This piece hinges the tail of a swimming and flying robot and lets a pushrod tilt it 40 degrees up and down, in air, fresh water and sea water. From the hinge axis, with x forward and z up, a 2.5 mm dowel 22 mm long turns in a fixed lug 12 mm wide; the film tail lies at z = 3.2 and runs aft, stiffened below by a carbon rib 6 x 1 mm on the centreline, from x = -5.5 aft with its top at z = 2.2, and by two 3 x 1 mm strips against the film that start at x = -7, y = ±5 and sweep outward, 26 degrees aft of square. The pushrod's ball has an M2 screw at x = -1.4, z = -15.9 and seats at 11 mm left of centre; water loads the hinge with 0.45 N m, which is 37 N in the pushrod at full throw, and ten are needed a year.

Fork, strip seats and lever must keep their places relative to each other, so I make them as one piece. Its shape has pockets in several directions, which suits printing in PA12 powder at ten a year.

Two ears, each 4.8 mm thick, straddle the lug with 0.2 mm of clearance a side. Their hole is reamed to 2.45 mm, so it grips the dowel and the motion stays in the lug.

Behind them a tongue 22 mm wide and 3 mm thick reaches to x = -29 under the film. The rib slides 23.5 mm into a slot inside it, and the two swept strips lie in 1 mm deep grooves in its top. All three have 0.1 mm a side for glue, and the long overlap carries the tail's bending into the hinge.

The lever hangs from the left ear, 3 mm thick, with a 6 mm eye reamed to 2 mm for a close fit on the screw. A web runs from the eye to the tongue and braces the lever against the 37 N of the pushrod.

The model, in OpenSCAD:

```openscad
// Tail horn. Fork pressed on the hinge dowel, tongue under the tail plate with seats for its strips, and the horn on the left ear.

$fn = 96;

NYLON_PRESS = 0.05;
GLUE = 0.2;
PRINT_FIT = 0.2;
TAIL_Z = 3.2;
TAIL_STRIP = [6, 230, 1];
// behind the leading edges
SWEPT_STRIP_FROM = [-7, 5];
SWEPT_STRIP_ANGLE = 116;
SWEPT_STRIP = [118, 3, 1];
// from the horn's tongue aft, under two 1 mm strips that cross the tail beneath the film
TAIL_RIB_X = -58;
TAIL_RIB = [105, 6, 1];
LUG_W = 12;
FORK_W = 22;
TONGUE = [-4, -29, 3];
TAIL_PIN_D = 2.5;
HORN = 16;
HORN_T = 3;
HORN_EYE = 6;
NEUTRAL = -95;

HORN_AT = HORN * [cos(NEUTRAL), sin(NEUTRAL)];

front = TONGUE[0];
rear = TONGUE[1];
thick = TONGUE[2];
corner = 3;
eps = 0.01;

// Two circles and the tangents between them.
module lever(a, diameter_a, b, diameter_b) {
    hull() {
        translate(a) circle(d = diameter_a);
        translate(b) circle(d = diameter_b);
    }
}

// An XZ profile, from y towards -y.
module upright(y, thickness) {
    translate([0, y, 0])
        rotate([90, 0, 0])
            linear_extrude(thickness) children();
}

module tongue() {
    translate([0, 0, TAIL_Z - thick])
        linear_extrude(thick)
            hull() {
                for (side = [1, -1])
                    translate([rear + corner, side * (FORK_W / 2 - corner)])
                        circle(corner);
                translate([front - 1, -FORK_W / 2]) square([1, FORK_W]);
            }
}

module lugs() {
    for (y = [FORK_W / 2, -LUG_W / 2 - PRINT_FIT])
        upright(y, (FORK_W - LUG_W) / 2 - PRINT_FIT) {
            circle(TAIL_Z);
            polygon([[0, TAIL_Z], [front - 2, TAIL_Z], [front - 2, TAIL_Z - thick], [-2, -2]]);
        }
}

module horn() {
    upright(FORK_W / 2, HORN_T) {
        lever([0, 0], 2 * TAIL_Z, HORN_AT, HORN_EYE);
        polygon([[0, TAIL_Z], [-HORN, TAIL_Z], [-HORN, TAIL_Z - thick], HORN_AT]);
    }
}

module strip_seats() {
    translate([TAIL_RIB_X, 0, TAIL_Z - TAIL_STRIP[2] - TAIL_RIB[2] / 2])
        cube(TAIL_RIB + [GLUE, GLUE, GLUE], center = true);
    for (side = [1, -1])
        translate([SWEPT_STRIP_FROM[0], side * SWEPT_STRIP_FROM[1], TAIL_Z - SWEPT_STRIP[2]])
            rotate(side * SWEPT_STRIP_ANGLE)
                translate([-GLUE / 2, -(SWEPT_STRIP[1] + GLUE) / 2, 0])
                    cube([SWEPT_STRIP[0] + GLUE, SWEPT_STRIP[1] + GLUE, SWEPT_STRIP[2] + eps]);
}

difference() {
    union() {
        tongue();
        lugs();
        horn();
    }
    upright(FORK_W, 2 * FORK_W) {
        circle(d = TAIL_PIN_D - NYLON_PRESS);
        translate(HORN_AT) circle(1);  // a close fit on the ball's M2 screw
    }
    strip_seats();
}
```
